Small wheels roll on the inside of a robot's rubber track, and each needs a tread on its aluminium rim. The rim is 40 mm wide. Its outside is 128 mm across at a parting line 8 mm from the outer edge, and falls away by 1.5° to both sides. The axle runs 85 mm above the track's lane. That lane is smooth over 28 mm, centred under the wheel. Guide horns on the track pass 4 mm from the wheel's inner face and may rub it. A wheel normally carries about 260 N, and 1.5 kN when the suspension hits its stop, at up to 160 rpm, in grit, water and frost. The pair round which the track turns at the rear carries up to 2.3 kN a wheel, when the drive pulls the track with its full 2.7 kN. 5,600 are needed a year.

The tread has to cushion knocks, survive grit and stay on the rim under side rubbing. I use natural rubber, which resists tearing and stays supple in frost. It is moulded and cured straight onto the rim, which is blasted, coated with a bonding agent and stood in the mould, so the bond covers the whole face and nothing can creep off sideways.

The axle's height sets the outside at 170 mm. That leaves at least 21 mm of rubber over the rim, enough to give under a 1.5 kN knock. Round the rear pair the track wraps a third of each wheel, so its 2.7 kN pull presses on the two 28 mm flats with only 2,700 / (85 x 56) = 0.6 MPa, which the rubber bears. The inner face simply follows the rim's two slopes.

The tyre is as wide as the rim, 40 mm. Both outer edges are rounded to 6 mm, which leaves a flat of 28 mm, exactly the smooth lane. The rounding also lets a horn that wanders slide past instead of catching a sharp edge.

The part in CadQuery (millimetres):

```python
"""Tyre."""

import math
import cadquery as cq

WHEEL_D, WHEEL_W, RIM_D, TYRE_EDGE = 170, 40, 128, 6
WEB_Z = 12
DRAFT = 1.5


def drafted(radius, height):
    return radius - abs(height) * math.tan(math.radians(DRAFT))


def rim_outside():
    """The rim's bonding face, from the inner to the outer side; its slopes meet at the parting line, z = WEB_Z. The middle of the rim's width is z = 0."""
    return [(drafted(RIM_D / 2, z - WEB_Z), z) for z in (-WHEEL_W / 2, WEB_Z, WHEEL_W / 2)]


result = (
    cq.Workplane("XZ")
    .polyline([*rim_outside(), (WHEEL_D / 2, WHEEL_W / 2), (WHEEL_D / 2, -WHEEL_W / 2)])
    .close()
    .revolve(360, (0, 0), (0, 1))
    .edges(cq.selectors.RadiusNthSelector(-1))
    .fillet(TYRE_EDGE)
)
```
